Two spacers a year fill the gaps in a hand-set tilting joint and give it its friction. Each sits on an M4 rod between the end of a curled steel knuckle and the inner face of a steel bracket 9.5 mm away. The knuckle's end is a ring from 2.2 to 3.7 mm radius, closed over 270°. The bracket is 1.5 mm thick and has a 6 mm hole on the rod's axis; a disc spring lies on its outer face and must not touch the spacer. The spring's force of 410 N runs through both spacers. Each must stay with its bracket and rub only on the knuckle, and the pair together must hold 0.2 N m.

Friction has to be steady and must not gall, so brass runs against the steel knuckle. Free-cutting C360 is turned from bar.

The body is 7 mm in diameter and 9.5 long, with a 4.2 mm bore for the rod. A spigot 5.8 mm across and 1.2 long centres it in the bracket's hole and ends 0.3 mm short of the outer face, so the disc spring stays clear of it. The spigot has 0.2 mm of play in the hole and does not hold by itself, so it is glued in; the spacer then stays with its bracket and rubs only on the knuckle.

A 0.5 mm chamfer at the rubbing end leads the knuckle in and leaves a face up to 3 mm radius. With contact from 2.2 mm outward, the mean radius is 2.6. At a friction of 0.2 the pair holds 2 x 0.2 x 410 x 2.6 = 430 N mm, about twice the need.

The shoulder bears on the bracket over 10 mm², which gives 40 MPa.

The part in build123d (millimetres):

```python
"""Pivot sleeve. Its end at z = 0 rubs on the knuckle; the chamfer there leads the knuckle in."""

from build123d import *

UP = (Align.CENTER, Align.CENTER, Align.MIN)
HALF_W = 22
STEEL_T = 1.5
PIVOT_LEAF_W = 2 * HALF_W
BRACKET_Y = 33
PIVOT_HOLE = 6
SLEEVE_D, SLEEVE_BORE, SLEEVE_CHAMFER, SLEEVE_L = 7, 4.2, 0.5, BRACKET_Y - STEEL_T - PIVOT_LEAF_W / 2
SPIGOT_D, SPIGOT_L, SPIGOT_CHAMFER = PIVOT_HOLE - 0.2, 1.2, 0.3  # seats a sleeve in its bracket

with BuildPart() as sleeve:
    Cylinder(SLEEVE_D / 2, SLEEVE_L, align=UP)
    Cylinder(SPIGOT_D / 2, SLEEVE_L + SPIGOT_L, align=UP)
    chamfer(sleeve.edges().group_by(Axis.Z)[0], SLEEVE_CHAMFER)
    chamfer(sleeve.edges().group_by(Axis.Z)[-1], SPIGOT_CHAMFER)
    Hole(SLEEVE_BORE / 2)

result = sleeve.part
```
